About 5 kg of controllers ride in the middle bay of an AGV, 380 mm long between bulkheads and 696 mm wide, and need one carrier; 60 a year. It rests on four rubber mounts with M6 threads at x ±250, y ±150 from the bay's middle. All units are screwed on from above with M4, as nobody reaches underneath. Feet are given as middle and half pitch. Four each: computer (-172, -75; 42 × 77), converter (125, 110; 72 × 42), distributor (85, -70; 47 × 67). Two each, on the diagonal from low to high x and y: gyro (-187, 60; 12 × 12), contactors (188, -125) and (188, 10; 23 × 27), fuse (124, 32) and diode (62, 32; 20 × 12), precharge unit (188, -62; 24 × 10). A rail takes screws at (-74, ±157).

Folded sheet is enough for 5 kg: 3 mm of 5052-H32, which bends without cracking and needs no paint indoors. The outline is 560 × 352 mm, so it takes in all the feet and mounts and leaves 14 mm to each bulkhead for the rubber to work.

Flat, the sheet would sag and tremble between mounts 500 mm apart. Two lips, 20 mm high along the long edges, raise its second moment from 352 × 3³ / 12 = 790 mm⁴ to about 12,500. They point upward, so nothing hangs below the floor of the tray but the nuts.

Since nobody can hold a nut from below, the 26 screw places get 5.4 mm holes for pressed-in M4 clinch nuts. The laser cuts them in the flat with the four 6.6 mm mount holes, so their positions need no jig.

The model, in build123d:

```python
"""Main tray."""

import math
from build123d import *

TRAY_BAR_X = 250
TRAY_T = 3
MAIN_TRAY = (560, 352)
MOUNT_Y = 150
THREADS = {3: (0.5, 3.4, 5.5, 5.7, 6.72, 2.5), 4: (0.7, 4.5, 7, 7.6, 8.96, 3), 5: (0.8, 5.5, 8.5, 9.5, 11.2, 4), 6: (1, 6.6, 10, 10.5, 13.44, 5),
           8: (1.25, 9, 13, 14, 17.92, 6), 10: (1.5, 11, 16, 17.5, 22.4, 8), 12: (1.75, 13.5, 18, 21, 26.88, 10)}
CLINCH_NUTS = {4: (5.4, 7.9, 2), 5: (6.4, 8.7, 2), 6: (8.7, 11, 4)}
UP = (0, 0, 1)
DOWN = (0, 0, -1)
EAST = (1, 0, 0)
NORTH = (0, 1, 0)
CUT = Mode.SUBTRACT
BASED = (Align.CENTER, Align.CENTER, Align.MIN)


def facing(point, way):
    """A place at the point, with its z along the way."""
    return Location(Plane(Vector(point), x_dir=EAST if abs(way[2]) > 0.99 else Vector(UP).cross(Vector(way)), z_dir=way))


def corners(w, h, x=0, y=0):
    return [(x + sx * w / 2, y + sy * h / 2) for sx in (-1, 1) for sy in (-1, 1)]


def level(points, z):
    return [(x, y, z) for x, y in points]


def figure(points):
    """A sketch through (u, v) or (u, v, corner radius)."""
    with BuildSketch() as sketch:
        turn = sum(a[0] * b[1] - a[1] * b[0] for a, b in zip(points, [*points[1:], points[0]]))
        Polygon(*[p[:2] for p in points[::1 if turn > 0 else -1]], align=None)
        for u, v, *radius in points:
            if radius and radius[0] > 0:
                fillet(sketch.vertices().sort_by_distance((u, v, 0))[0], radius[0])
    return sketch.sketch


def beside(points, by, closed=False):
    """The line through the points, moved to its right; corner radii follow."""
    moved, count = [], len(points)
    for k, point in enumerate(points):
        here = Vector(point[:2])
        ways = [(here - Vector(points[k - 1][:2])).normalized()] if k or closed else []
        ways += [(Vector(points[(k + 1) % count][:2]) - here).normalized()] if k < count - 1 or closed else []
        a, b = (Vector(w.Y, -w.X) for w in (ways[0], ways[-1]))
        spot = here + (a + b) * (by / (1 + a.dot(b)))
        radius = max(point[2] + math.copysign(1, ways[0].cross(ways[-1]).Z) * by, 0.5) if len(point) > 2 else 0
        moved.append((spot.X, spot.Y, radius))
    return moved


def prism(sketch, axis, start, end, mode=Mode.ADD):
    """Extrudes a sketch along "x" (drawn in y, z), "y" (drawn in x, z) or "z"."""
    plane = {"x": Plane.YZ.offset(start), "y": Plane.XZ.offset(-start), "z": Plane.XY.offset(start)}[axis]
    sketch = figure(sketch) if isinstance(sketch, list) else sketch
    return extrude(plane * sketch, amount=end - start, dir={"x": EAST, "y": NORTH, "z": UP}[axis], mode=mode)


def rods(points, d, length, way=UP, mode=Mode.ADD):
    with Locations(*[facing(p, way) for p in points]):
        Cylinder(d / 2, length, align=BASED, mode=mode)


def holes(points, d, depth, way=DOWN):
    rods(points, d, depth, way, CUT)


def clear(points, size, depth, way=DOWN):
    holes(points, THREADS[size][1], depth, way)


def clinched(points, size, depth, way=DOWN):
    holes(points, CLINCH_NUTS[size][0], depth, way)


def bent(line, thickness):
    """The section of a bent sheet whose outer face follows the line, with the metal on its right."""
    return [*line, *reversed(beside(line, thickness))]


MAIN_UNITS = {"Navigation computer": ((-172, -75), (100, 170, 52), [(25, y, 12) for y in (-36, -12, 12, 36)] + [(-15, y, 12) for y in (-48, -24, 0, 24, 48)]),
              "Converter": ((125, 110), (160, 100, 38), [(-50, -25, 14), (-50, 25, 14), (-20, 25, 14)]),
              "Gyro": ((-187, 60), (40, 40, 20), [(0, 0, 10)]),
              "Distributor": ((85, -70), (110, 150, 40), [(3, y, 14) for y in (-55, -25, 5)] + [(-33, y, 14) for y in (-40, 45, 0)] + [(39, 5, 10), (3, 45, 14), (30, -45, 14), (39, 25, 10), (20, 62, 10), (-12, 62, 10)]),
              "Main contactor": ((188, -125), (62, 70, 48), [(-16, 0, 14), (16, 0, 14), (0, -25, 8), (16, 15, 14)]),
              "Charge contactor": ((188, 10), (62, 70, 48), [(-16, 0, 14), (16, 0, 14), (0, 25, 8), (16, 15, 14)]),
              "Wake fuse": ((124, 32), (56, 40, 30), [(14, -8, 14), (-14, 8, 10)]),
              "Feed diode": ((62, 32), (56, 40, 24), [(14, -8, 10), (-2, -8, 10), (-2, 9, 10)]),
              "Precharge unit": ((188, -62), (64, 36, 22), [(-16, 0, 8), (16, 0, 8), (0, -8, 8)])}
DIN_X = -74
DIN_L = 330
TRAY_MOUNTS, DIN_SCREWS = corners(2 * TRAY_BAR_X, 2 * MOUNT_Y), [(DIN_X, side * (DIN_L / 2 - 8)) for side in (-1, 1)]


def feet(size):
    return [(-size[0] / 2 + 8, -size[1] / 2 + 8), (size[0] / 2 - 8, size[1] / 2 - 8)] if max(size) < 110 else corners(size[0] - 16, size[1] - 16)


def unit_screws(units, z):
    return [(at[0] + x, at[1] + y, z) for at, size, _ in units.values() for x, y in feet(size)]


def tray(x0, x1, y0, y1):
    """Aluminium sheet with two stiffening lips."""
    return prism(bent([(y1, 20), (y1, 0, 2 * TRAY_T + 1), (y0, 0, 2 * TRAY_T + 1), (y0, 20)], TRAY_T), "x", x0, x1)


with BuildPart() as part:
    tray(-MAIN_TRAY[0] / 2, MAIN_TRAY[0] / 2, -MAIN_TRAY[1] / 2, MAIN_TRAY[1] / 2)
    clear(level(TRAY_MOUNTS, 0), 6, TRAY_T, UP)
    clinched(unit_screws(MAIN_UNITS, 0) + level(DIN_SCREWS, 0), 4, TRAY_T, UP)

result = part.part
```
